A hybrid stepper's rotor is built of four toothed cups with axial magnets between them. This is the sheet they are stacked from.

- Runs in a stator bore of 16 mm. Fits and bow can take 0.053 mm of the air gap, which should otherwise be as small as possible.
- 50 teeth. The stator's teeth have the same pitch and are 0.37 of it wide.
- Two cups must stand half a tooth off the other two, on one straight shaft and from one kind of sheet.
- Shaft seat: 7.3 mm, knurled, with a flat 3.12 mm off the axis. The sheets are pressed on and must not turn.
- Magnet rings, 15 mm outside, lie against the cups.
- Each cup is 7.35 mm high.
- Flux changes at up to 1,000 rpm under load.
- 168,000 sheets a year.

At 168,000 a year a progressive die is the natural choice. Electrical steel M270-35A, 0.35 mm thick, keeps eddy losses down, and 21 sheets make the 7.35 mm cup.

- The finished diameter is 15.88 mm, a gap of 0.06, just over the 0.053 that the fits can take. The disc is blanked with stock and ground after pressing.
- Round grooves of 0.64 mm leave teeth 0.37 of the pitch wide, to match the stator. Their floors lie 7.57 mm off the axis, outside the 7.5 mm edge of the magnets.
- The bore is 7.25 mm with a flat at 3.1, so both press on the shaft.
- The teeth are set a quarter pitch, 1.8 degrees, off the flat. A sheet turned over is then half a tooth off the others, and one die makes both kinds of cup.
- A 0.8 mm hole to one side of the flat shows which face is up.

CAD program (CadQuery, mm):

```python
"""Rotor lamination."""

import math

import cadquery as cq

SHEET = 0.35
ROTOR_TEETH = 50
TOOTH_STEP = 360 / ROTOR_TEETH
BORE = 16
AIR_GAP = 0.06
GROOVE_D, GROOVE_SINK = 0.64, 0.05  # the round groove between two teeth, and how far its centre lies in the iron
ROTOR_D = BORE - 2 * AIR_GAP
ROTOR_BORE = 7.25
KEY_FLAT, FACE_MARK, FACE_MARK_D = 3.1, (0, 5.5), 0.8  # the flat clocks each cup, and the hole tells its two faces apart


def rotor_groove_angles():
    """A quarter of a tooth off the flat, so that a cup that is turned over stands half a tooth off the others."""
    return [(k + 0.25) * TOOTH_STEP for k in range(ROTOR_TEETH)]


def rotor_bore():
    half_flat = math.sqrt((ROTOR_BORE / 2) ** 2 - KEY_FLAT**2)
    return (
        cq.Workplane("XY")
        .moveTo(KEY_FLAT, half_flat)
        .threePointArc((-ROTOR_BORE / 2, 0), (KEY_FLAT, -half_flat))
        .close()
        .extrude(SHEET)
    )


bore = rotor_bore()
groove_r = ROTOR_D / 2 - GROOVE_SINK
grooves = [
    (groove_r * math.cos(math.radians(a)), groove_r * math.sin(math.radians(a)))
    for a in rotor_groove_angles()
]
lamination = (
    cq.Workplane("XY")
    .circle(ROTOR_D / 2)
    .extrude(SHEET)
    .cut(bore)
    .pushPoints([FACE_MARK])
    .circle(FACE_MARK_D / 2)
    .cutBlind(SHEET)
    .pushPoints(grooves)
    .circle(GROOVE_D / 2)
    .cutBlind(SHEET)
)

result = lamination
```
